This piece carries a robot's sprung touch pin and must give way before a tablet's glass breaks. Heights are from the middle of the robot's platform.

- It stands in a 7 mm bore from −0.5 to +7 mm and a 7 mm bush from −31 to −19 mm. Overloaded, it must slide up and out freely.
- A ball plunger presses on it from the side: ball 2.5 mm, 8.5 to 14 N, at +3 mm. It should let go near 9 N, and below 25 N without grease.
- The pin is 3 mm thick with a 3.9 × 1.5 mm head, and runs in two bushes, 4.5 mm outside and 5 mm long. A spring 3.8 mm across and 12.5 mm long lies above the head.
- The pin's soft tip is 4 mm long, travels 5 mm and ends at −92 mm.

It must conduct to the platform. Ten a year.

The release shapes the outside. The barrel is one plain cylinder of 6.96 mm with no head, so nothing stops it rising. At +3 mm a vee groove, 2 mm wide with 30° flanks, takes the ball. With grease and an 11 N plunger it lets go at about 11 × (tan 36° + 0.1) = 9 N; dry, with 14 N, at about 19 N.

Tip and travel take 9 mm, so the barrel ends at −83 mm. With its top at +7 mm it is 90 mm long.

From below, a 4.5 mm bore, 34 mm deep, holds the bushes at its two ends. Their centres are 29 mm apart, so a swipe on the short tip does not jam the pin. Above it a 4.2 mm bore continues to 48 mm, for head and spring; its step stops the upper bush.

I choose 303 stainless, drilled, reamed and then turned. Left bare, it conducts and does not rust.

The part in FreeCAD (millimetres):

```python
"""Stylus barrel. The platform's middle is the origin."""

import math
import FreeCAD as App
import Part
from FreeCAD import Vector

PLATFORM_T = 14
BARREL_D = 7
STYLUS_REACH = 92
STYLUS_TRAVEL = 5
TIP_L = 4
STYLUS_HEAD = (3.9, 1.5)
PLUNGER_BUSH = (4.5, 5)
BUSH_SPAN = 34
DETENT_Z = 3
DETENT_W, DETENT_FLANK = 2, 30  # a greased vee: at 9 N (20 N if it runs dry) the barrel leaves its ball detent and rises through the platform
PZ = Vector(0, 0, 1)
LEAD_IN = 0.5


def tan(angle):
    return math.tan(math.radians(angle))


def half_section(points):
    points = [Vector(x, 0, z) for x, z in points]
    return Part.Face(Part.makePolygon(points + points[:1]))


STYLUS_SPRING_L = 12.5
BARREL_R, BARREL_END, BARREL_TOP = BARREL_D / 2 - 0.02, TIP_L + STYLUS_TRAVEL - STYLUS_REACH, PLATFORM_T / 2
BARREL = [(BARREL_R - LEAD_IN, BARREL_END), (BARREL_R, BARREL_END + LEAD_IN), (BARREL_R, BARREL_TOP - LEAD_IN), (BARREL_R - LEAD_IN, BARREL_TOP)]
SPRING_BORE = Part.makeCylinder(4.2 / 2, BUSH_SPAN + STYLUS_HEAD[1] + STYLUS_SPRING_L, Vector(0, 0, BARREL_END), PZ)
BUSH_BORE = Part.makeCylinder(PLUNGER_BUSH[0] / 2, BUSH_SPAN, Vector(0, 0, BARREL_END), PZ)
DETENT_ROOT = BARREL_R - DETENT_W / 2 * tan(DETENT_FLANK)
DETENT_VEE = [(BARREL_R, DETENT_Z - DETENT_W / 2), (DETENT_ROOT, DETENT_Z), (BARREL_R, DETENT_Z + DETENT_W / 2)]

barrel = half_section([(0, BARREL_END), *BARREL[:2], *DETENT_VEE, *BARREL[2:], (0, BARREL_TOP)]).revolve(Vector(0, 0, 0), PZ, 360)
barrel = barrel.cut(SPRING_BORE).cut(BUSH_BORE)

result = barrel
Part.show(result)
```
